- Holds eight slotted contact blades on a circuit board, so that unstripped wires can be pushed into them with an LSA punch-down tool.
- Datum: the block's centre on the board's top; wires run along x, z is up.
- Blades: pitch 3.6 along y, 0.5 thick, 3 wide and 10 high above their shoulders, which seat at z = 1.2. Tails 1.5 wide with 1.8 barbs go down through the block. Each tine moves out by up to 0.2 as a wire enters.
- Wires: 0.9 to 1.6 over the insulation. They must stop at z = 7.2 and resist a tug.
- Neighbours: the next block is 16.3 away in x, with an 8 mm cable between them. Room along y is 31.8.
- Load: 150 N straight down from the tool.
- Made 720,000 times a year; wave soldered below.

At a pitch of 3.6, blades 3 wide can't stand square to the wires: with room for the tines their pockets are 3.5 wide and would leave walls of 0.1. I turn them 45 degrees, in pairs that stand crosswise, and the pockets are then at least 0.6 apart.

The block is moulded in polycarbonate, which is tough enough for the tool's blow. It is 30.4 long, 5.6 wide and 13 high, so 10.7 stays free beside it for the cable. Averaged over its foot, the blow is under 1 MPa.

Each wire drops through a funnel 2.7 wide into a slot of 1.7, whose floor at 7.2 stops it. Sharp ribs 0.8 apart grip the insulation on both sides of the blade. The blades' tops lie 1.8 below the block's. Holes 1.7 wide in the floor hold the blades' barbs with 0.05 of bite a side. The foot is straight up to 2.2 and puts the parting line and gate clear of the board.

The part in FreeCAD (millimetres):

```python
"""IDC block."""

from math import radians, sqrt, tan

import FreeCAD as App
import Part
from FreeCAD import Vector

DRAFT = 0.5
BITE = 0.05
IDC_PITCH = 3.6
BLOCK_L = 30.4
BLOCK_W = 5.6
BLOCK_H = 13
BLOCK_FLOOR = 1.2
BLOCK_FOOT = 2.2
WIRE_SLOT, WIRE_Z, WIRE_MOUTH, FUNNEL_H = 1.7, 7.2, 2.7, 2
GRIP_GAP, GRIP_X = 0.8, 2.1  # sharp ribs in the slot bite into the insulation
BLADE_W = 3
BLADE_T = 0.5
BLADE_BARB = 1.8
TINE_ROOM = 0.25  # grooves hold the tines' outer edges, and let each spread so far
BLADES = [((i - 3.5) * IDC_PITCH, 45 * (-1) ** (i // 2)) for i in range(8)]  # y and angle; neighbouring pairs stand crosswise

Z_AXIS = Vector(0, 0, 1)


def outline(z, radius):
    """Block outline at height z; the corner centres stay put as the radius shrinks."""
    x, y = BLOCK_W / 2 - 0.6, BLOCK_L / 2 - 0.6
    arcs = [
        Part.makeCircle(radius, Vector(cx, cy, z), Z_AXIS, start, start + 90)
        for cx, cy, start in ((x, y, 0), (-x, y, 90), (-x, -y, 180), (x, -y, 270))
    ]
    edges = []
    for i, arc in enumerate(arcs):
        last = arcs[i - 1]
        edges += [Part.makeLine(last.valueAt(last.LastParameter), arc.valueAt(arc.FirstParameter)), arc]
    return Part.Wire(edges)


def drafted_block(length, width, start, end):
    """Rectangular block on the z axis, narrowing by DRAFT from z = start to z = end."""
    sections = []
    for z in (start, end):
        inset = abs(z - start) * tan(radians(DRAFT))
        x, y = length / 2 - inset, width / 2 - inset
        sections.append(Part.makePolygon(
            [Vector(-x, -y, z), Vector(x, -y, z), Vector(x, y, z), Vector(-x, y, z), Vector(-x, -y, z)]
        ))
    return Part.makeLoft(sections, True, True)


flare = (BLOCK_H - BLOCK_FLOOR) * tan(radians(DRAFT))
body = Part.Face(outline(0, 0.6)).extrude(Vector(0, 0, BLOCK_FOOT))
top_radius = 0.6 - (BLOCK_H - BLOCK_FOOT) * tan(radians(DRAFT))
body = body.fuse(Part.makeLoft([outline(BLOCK_FOOT, 0.6), outline(BLOCK_H, top_radius)], True, True))

for length, width, turn, bottom in ((2 * BLOCK_W, WIRE_SLOT, 0, WIRE_Z), (WIRE_SLOT, WIRE_SLOT, 0, BLOCK_FLOOR),  # wire slots, pockets and grooves
                                    (BLADE_W + 2 * TINE_ROOM, BLADE_T + 2 * flare, 1, BLOCK_FLOOR)):
    pocket = drafted_block(length, width, BLOCK_H, bottom)
    body = body.cut([
        pocket.rotated(Vector(0, 0, 0), Z_AXIS, turn * angle).translated(Vector(0, y, 0)) for y, angle in BLADES
    ])

rib_side = (WIRE_SLOT - GRIP_GAP) / sqrt(2)
rib = drafted_block(rib_side, rib_side, WIRE_Z, BLOCK_H).rotated(Vector(0, 0, 0), Z_AXIS, 45)
body = body.fuse([  # ribs
    rib.translated(Vector(sx * GRIP_X, y + sy * WIRE_SLOT / 2, 0))
    for y, _ in BLADES for sx in (-1, 1) for sy in (-1, 1)
])

funnel = Part.Face(Part.makePolygon([
    Vector(-BLOCK_W, -WIRE_MOUTH / 2, BLOCK_H),
    Vector(-BLOCK_W, -GRIP_GAP / 2, BLOCK_H - FUNNEL_H),
    Vector(-BLOCK_W, GRIP_GAP / 2, BLOCK_H - FUNNEL_H),
    Vector(-BLOCK_W, WIRE_MOUTH / 2, BLOCK_H),
    Vector(-BLOCK_W, -WIRE_MOUTH / 2, BLOCK_H),
])).extrude(Vector(2 * BLOCK_W, 0, 0))
body = body.cut([funnel.translated(Vector(0, y, 0)) for y, _ in BLADES])  # funnels

barb_w = BLADE_BARB - 2 * BITE
barb_slot = Part.makeBox(barb_w, BLADE_T, BLOCK_FLOOR, Vector(-barb_w / 2, -BLADE_T / 2, 0))
body = body.cut([
    barb_slot.rotated(Vector(0, 0, 0), Z_AXIS, angle).translated(Vector(0, y, 0)) for y, angle in BLADES
])

result = body.removeSplitter()
Part.show(result)
```
